- Four of these, welded together, form the hollow eight-sided column of a robot riser.
- Datum: the column's axis. The foot plate below and the top plate above are flat and 422 mm apart, and both are welded to the panel.
- The top plate is 1,220 mm across flats, and the column must stand within it.
- M24 anchors rise from the foot plate on a 1,280 mm circle, one opposite the middle of each flat. Their 44 mm washers must stay clear of the wall.
- Emergency stop: 50 kN m of overturning and 26 kN of weight on the whole column.
- Indoors, painted after welding.
- 1,600 a year.

A closed octagon cannot come off a press brake, so I split it into quarters. Each panel has one whole flat between two half flats, with two 45 degree bends. It is laser cut from 10 mm S235 and weighs about 33 kg.

The column measures 1,200 mm across its outer flats. That leaves a 10 mm margin on the top plate for the weld, and 18 mm between the wall and the anchor washers.

Stress does not set the wall: as a ring of 600 mm radius and 10 mm thickness, it sees about 4 MPa from 50 kN m.

The bends have a 30 mm inside radius. The upright edges end 0.25 mm short of the middle of their flats, so neighbouring panels leave a 0.5 mm gap. The seams then lie on flat wall, away from the bends.

The part in CadQuery (millimetres):

```python
"""Column panel."""

import math
import cadquery as cq

RISER_H = 500
DECK_T = 40
DECK_SKIM = 2
COLUMN_AF = 1200
COLUMN_T = 10
COLUMN_R = 30
COLUMN_PLATE_T = 20
COLUMN_H = RISER_H + DECK_SKIM - DECK_T - 2 * COLUMN_PLATE_T


def make_column_panel():
    """A quarter of the eight-sided column."""
    def quarter(across, r):
        a, b = across / 2, across / 2 * math.tan(math.pi / 8)
        return (
            cq.Workplane("XY")
            .polyline([(0.25, 0.25), (a, 0.25), (a, b), (b, a), (0.25, a)])
            .close()
            .extrude(COLUMN_H)
            .edges("|Z")
            .edges(">XY")
            .fillet(r)
        )

    return quarter(COLUMN_AF, COLUMN_R + COLUMN_T).cut(quarter(COLUMN_AF - 2 * COLUMN_T, COLUMN_R))


result = make_column_panel()
```
